Mechanics overlook grease points, so each of the two nipples on an actuator's rod end gets a marker that shows where the gun goes. The nipple has an M6 thread, 5.5 mm long, under a hexagon 7 mm across its flats. It screws into the edge of a steel fitting that is 18 mm wide, with edges rounded to 4 mm. The marker sits round the thread and must stay when the nipple is changed. It carries no load, but it meets rain and grease. 240 a year.

A plain ring under the nipple's hexagon is held as long as the nipple is in. With the nipple out, nothing holds it and it can drop off. This one is therefore bonded to the flat of the fitting's edge, 10 mm wide between the roundings, before the first nipple goes in: with cyanoacrylate, over a polyolefin primer on the acetal, and with none in the threaded hole. The ring has only 0.1 mm of play all round the thread, so a waxed M6 screw must stand in the threaded hole to centre it until the glue has set.

I cut the ring by laser from red acetal sheet: the colour goes right through, so it can't chip off, and grease and water don't harm the plastic.

It is 20 mm across, 2 mm more than the fitting's edge, so a red rim shows from the flat sides as well. At 2 mm thick it leaves 3.5 mm of the nipple's thread in the steel.

The 6.2 mm hole slips over the thread. The hexagon's flats then overlap it by only 0.4 mm a side, so the nipple should be tightened gently.

The model, in FreeCAD:

```python
"""Red collar."""

import FreeCAD as App
import Part
from FreeCAD import Vector

COLLAR = (20, 6.2, 2)


def tube(outside, inside, low, high):
    """A plain ring about z."""
    base = Vector(0, 0, low)
    ring = Part.makeCylinder(outside / 2, high - low, base)
    return ring.cut(Part.makeCylinder(inside / 2, high - low, base))


result = tube(COLLAR[0], COLLAR[1], 0, COLLAR[2])  # the face at z = 0 is bonded to the fitting
Part.show(result)
```
